Hold the root of a drone's arm down in its cradle. Distances run outward from the aircraft's centre, heights from the arm's axis.

- The arm is a 35 mm square tube with 11 mm corner radii. Its lower half lies in the cradle, whose edges end at −1 mm.
- Room along the arm: 102 to 160 mm.
- Two M5 bolts pass at 114 and 144 mm, in 8 mm sleeves whose tops are at +20.5 mm.
- A flat ring plate, clamped by these bolts, lies on top and reaches out to 150 mm.
- The canopy is held by an M3 screw at 155 mm, removed often. Its seat is at +35 mm.
- Rotor thrust bends the tube in its seat with up to 102 N m.
- Dry, under the canopy.
- 18,000 a year.

The cap has to grip the tube without creeping loose under bolt preload. Its top stands at +20.7 mm, 0.2 mm above the bolt sleeves. Tightening squeezes cap, tube and cradle by that much; after that the sleeves take the load. A 2 mm gap to the cradle makes sure the cap closes on the tube first.

Glass-filled nylon gives the stiffness, and injection moulding suits 18,000 a year. The seat is eased by 0.25 mm at each side and the ends lean 1°, so the part draws straight out of the mould with all its holes cored. It is 56.5 mm long, nearly the whole room, because a longer grip lowers the pressure from the 102 N m. Above the tube the wall is 3.2 mm.

An 8 mm post carries the canopy screw. Its hole takes a brass insert, since threads in plastic would wear with frequent removal.

CAD program (FreeCAD, mm):

```python
"""Socket cap. Clamps an inner tube into its cradle, and carries a boss for a canopy screw"""

import math
import FreeCAD as App
import Part
from FreeCAD import Vector

DRAFT = 1
INSERT_D, INSERT_L = 4, 6
SOCKET_R = 166
WALL = 3
SOCKET_START, SOCKET_TOP, SOCKET_GAP, WINDOW_DEPTH = 100, 20.7, 2, 6.5
ROOT_BOLTS = (114, 144)
ROOT_HOLE = 8.2
CANOPY_SCREW_R = 155
CANOPY_BOSS_Z = 35
TUBE = 35
TUBE_CORNER = 11


def tan(degrees):
    return math.tan(math.radians(degrees))


def bar(x, length, points, corner):
    """A bar along x from (y, z) points, with its corners rounded except those near z = 0."""
    outline = [Vector(x, y, z) for y, z in points]
    solid = Part.Face(Part.makePolygon(outline + outline[:1])).extrude(Vector(length, 0, 0))
    edges = [
        e for e in solid.Edges
        if e.BoundBox.XLength > length / 2
        and abs(e.CenterOfMass.z) > SOCKET_GAP
    ]
    return solid.makeFillet(corner, edges)


def tube_bed(x, length):
    """The inner tube's section, eased at the sides for draft."""
    h = TUBE / 2
    points = [(h + 0.25, 0), (h, h), (-h, h), (-h - 0.25, 0), (-h, -h), (h, -h)]
    return bar(x, length, points, TUBE_CORNER)


CAP_ENDS = (SOCKET_START + WALL, SOCKET_R - WINDOW_DEPTH)

(x0, x1), foot, half = CAP_ENDS, SOCKET_GAP / 2, SOCKET_TOP
cap = bar(
    x0 - 1,
    x1 - x0 + 2,
    [(half + 0.4, foot), (half, half), (-half, half), (-half - 0.4, foot)],
    TUBE_CORNER + WALL,
)

# Both ends lean inwards from the foot
low, high = foot - 1, half + 1
lean_low, lean_high = (low - foot) * tan(DRAFT), (high - foot) * tan(DRAFT)
width = 2 * half + 4
ends = Part.Face(Part.makePolygon([
    Vector(x0 + lean_low, -width / 2, low),
    Vector(x1 - lean_low, -width / 2, low),
    Vector(x1 - lean_high, -width / 2, high),
    Vector(x0 + lean_high, -width / 2, high),
    Vector(x0 + lean_low, -width / 2, low),
])).extrude(Vector(0, width, 0))
cap = cap.common(ends)

# Canopy screw boss
boss_h = CANOPY_BOSS_Z - half + 1.5
boss = Part.makeCone(4, 4 - boss_h * tan(0.6), boss_h, Vector(CANOPY_SCREW_R, 0, half - 1.5))
cap = cap.fuse(boss).removeSplitter()

cap = cap.cut(tube_bed(x0 - 1, x1 - x0 + 2))
for r in ROOT_BOLTS:
    cap = cap.cut(Part.makeCylinder(ROOT_HOLE / 2, half + 1, Vector(r, 0, 0)))

# Canopy screw hole, with a tapered pilot below it
bore = Part.makeCylinder(
    INSERT_D / 2, INSERT_L + 1, Vector(CANOPY_SCREW_R, 0, CANOPY_BOSS_Z - INSERT_L - 1)
)
pilot_r = (INSERT_D - 0.4) / 2
pilot_h = CANOPY_BOSS_Z - INSERT_L - half - 1
pilot = Part.makeCone(
    pilot_r - pilot_h * tan(DRAFT), pilot_r, pilot_h, Vector(CANOPY_SCREW_R, 0, half + 1)
)
cap = cap.cut(bore).cut(pilot)

result = cap.removeSplitter()
Part.show(result)
```
